- Carries a small magnet on the end of a gear shaft, so that a sensor can read the angle of a robot arm's joint.
- Datum: the outer face of the bearing wall.
- Shaft: steel, 4 mm across, ending 3 mm outside the wall. It turns less than one turn, slowly.
- Magnet: disc, 6 × 2.5 mm, magnetised across. It must sit on the shaft's axis and be kept off the steel, which would draw off its field.
- Sensor board: parallel to the wall, 9.5 mm out. The magnet's face should be 3 mm from it.
- Room: radius 6.5 mm around the axis, because a brake stands beside it.
- No load but the magnet's 0.5 g. Some grease about.
- 40 a year.

The holder has to be non-magnetic and carries almost nothing, so it is sintered in PA12.

It is a sleeve 8 mm across and 6.2 mm long, starting 0.3 mm off the wall so that it does not rub. One end has a 4.1 mm bore, 2.7 mm deep, for the shaft; the other has a 6.1 mm pocket, 2.5 mm deep, for the magnet. The 0.1 mm of play in each is for adhesive. Sintering alone does not hold it: PA12 comes out within about 0.2 mm either way, so a bore may be too tight to go on, or so wide that the magnet sits off the axis. Both are therefore sintered 0.3 mm smaller, at 3.8 and 5.8 mm, so that even the widest, at 4.0 and 6.0 mm, leave something to cut. They are then finished to 4.1 and 6.1 mm with a flat-ended cutter before the holder is fitted. The model shows the finished holder; with `BORE_STOCK` set to 0.3 it gives the one to sinter.

Between them stands a 1 mm web. It stops both parts, so the magnet is always 1 mm from the steel and its face comes flush with the sleeve's end, 6.5 mm from the wall and 3 mm from the board. A 2 mm hole through the web joins the two bores.

The walls around the magnet are just under 1 mm. A larger sleeve would fit beside the brake but has nothing to carry.

The model, in build123d:

```python
"""Magnet holder. It keeps the sensor's magnet on the axis of the second shaft, and off its steel.

Z runs along the shaft, out of the bearing wall, whose outer face lies at z = 8.5.
"""

from collections import namedtuple
from build123d import *

Gear = namedtuple("Gear", "module teeth shift")


def tip_d(gear):
    return gear.module * (gear.teeth + 2 + 2 * gear.shift)


EDGE = 0.3
PRINT_GAP = 0.2
BORE_STOCK = 0  # on the diameter of both bores: 0 for the finished holder, 0.3 for the one to sinter
PRESS = 0.02
END_PLAY = 0.2
SECOND_PINION = Gear(0.8, 12, 0.3)
MAGNET = (6, 2.5)  # magnetised across, for the AS5600, which reads all round
FRAME_WALL_X = (3.5, 8.5)
SECOND_PINION_X = (-7.5, 3)
SECOND_WHEEL_BORE = 5
PINION_SHOULDER = FRAME_WALL_X[0] - END_PLAY
SECOND_SHAFT = [(4, -16, -12), (SECOND_WHEEL_BORE + PRESS, -12, -7.5), (tip_d(SECOND_PINION), *SECOND_PINION_X), (5.2, 3, PINION_SHOULDER), (4, PINION_SHOULDER, 11.5)]
MAGNET_HOLDER = [(8, 8.8, 15)]
MAGNET_X = MAGNET_HOLDER[0][2] - MAGNET[1]
MAGNET_HOLDER_BORE = [(SECOND_SHAFT[-1][0] + PRINT_GAP / 2 - BORE_STOCK, MAGNET_HOLDER[0][1], SECOND_SHAFT[-1][2]), (2, SECOND_SHAFT[-1][2], MAGNET_X), (MAGNET[0] + PRINT_GAP / 2 - BORE_STOCK, MAGNET_X, MAGNET_HOLDER[0][2])]


def half_section(outside, bore=(), edge=EDGE):
    """The corners (r, z) of a turned piece, from its steps (diameter, from, to); outer corners are chamfered."""
    bore = bore or [(0, outside[0][1], outside[-1][2])]
    plain = [(d / 2, z) for d, *ends in outside for z in ends] + [(d / 2, z) for d, *ends in bore for z in ends][::-1]
    corners = []
    for before, here, after in zip(plain[-1:] + plain, plain, plain[1:] + plain[:1]):
        come, go = Vector(here) - Vector(before), Vector(after) - Vector(here)
        size = round(min(edge, 0.3 * come.length, 0.3 * go.length), 2)
        if here[0] and size and come.cross(go).Z > 0:
            corners += [tuple(Vector(here) - come.normalized() * size)[:2], tuple(Vector(here) + go.normalized() * size)[:2]]
        else:
            corners.append(here)
    return corners


def lathe_sketch(corners):
    with BuildSketch(Plane.XZ) as sketch:
        Polygon(*corners, align=None)
    return sketch.sketch


def turned(outside, bore=(), edge=EDGE):
    return lathe_sketch(half_section(outside, bore, edge))


with BuildPart() as holder:
    revolve(turned(MAGNET_HOLDER, MAGNET_HOLDER_BORE), Axis.Z)

result = holder.part
```
